A vacuum oven's chamber stands on two of these, so we need 600 a year. Measure y back from the cabinet's front face and heights from its floor.

Above are two stainless 304 ribs that run across under the chamber. Each is 50 mm wide with a flat underside at height 50, centred at y 152 and 308. Below are two ceramic spacers, 15 mm in diameter, with their tops at height 25, at y 35.5 and 519.5. An M6 bolt comes up through each and stands 12.4 mm above it at most. The rear bolt can slide with the chamber's growth.

Behind the chamber, from y 452 to 552, upright insulation also needs something to stand on. The floor's edge flanges leave y 5 to 550 free.

Each part carries half the oven and its goods: (90 x 9.81 + 200) / 2 = 540 N. The chamber wall reaches 240 °C.

Between spacers and ribs there are 25 mm of height, and the spacers are 15 mm wide. A standard 25 x 15 mm flat bar set on edge fills that exactly, so the part is sawn to length and drilled, with no other shaping. It is 304 like the ribs, so the two can be welded together and neither needs paint in the heat.

With 270 N from each rib, the rear bolt carries 217 N at 211.5 mm from the nearer rib. That gives 217 x 211.5 / (15 x 25² / 6) = 29 MPa, which is low for this steel even when hot.

The bar is 520 mm long. It passes each bolt by 18 mm and runs about 85 mm beyond the chamber's back, where the insulation stands on it.

The two bolt holes are 484 mm apart and threaded M6 for 16 mm from below. The bolts need 12.4 mm, so they tighten before they reach the end of the thread.

CAD program (build123d, mm):

```python
"""Rail. The origin is at mid-length on its underside, 277.5 mm behind the cabinet's front face and 25 mm above its floor; +y points to the front."""

from build123d import *

RAIL_L = 520
RAIL_W = 15
RAIL_H = 25
RAIL_HOLES = [(0, -242), (0, 242)]
RAIL_TAP = 16
SUB = Mode.SUBTRACT


def rod(d, z0, z1, mode=Mode.ADD):
    with Locations((0, 0, (z0 + z1) / 2)):
        Cylinder(d / 2, abs(z1 - z0), mode=mode)


def bar(length, width, z0, z1, mode=Mode.ADD):
    with Locations((0, 0, (z0 + z1) / 2)):
        Box(length, width, abs(z1 - z0), mode=mode)


def holes(plane, points, d, reach=5):
    with Locations(plane), Locations(*points):
        rod(d, -reach, reach, SUB)


with BuildPart() as p:
    bar(RAIL_W, RAIL_L, 0, RAIL_H)
    holes(Plane.XY, RAIL_HOLES, 5, RAIL_H)
    holes(Plane.XY, RAIL_HOLES, 6, RAIL_TAP)

result = p.part
```
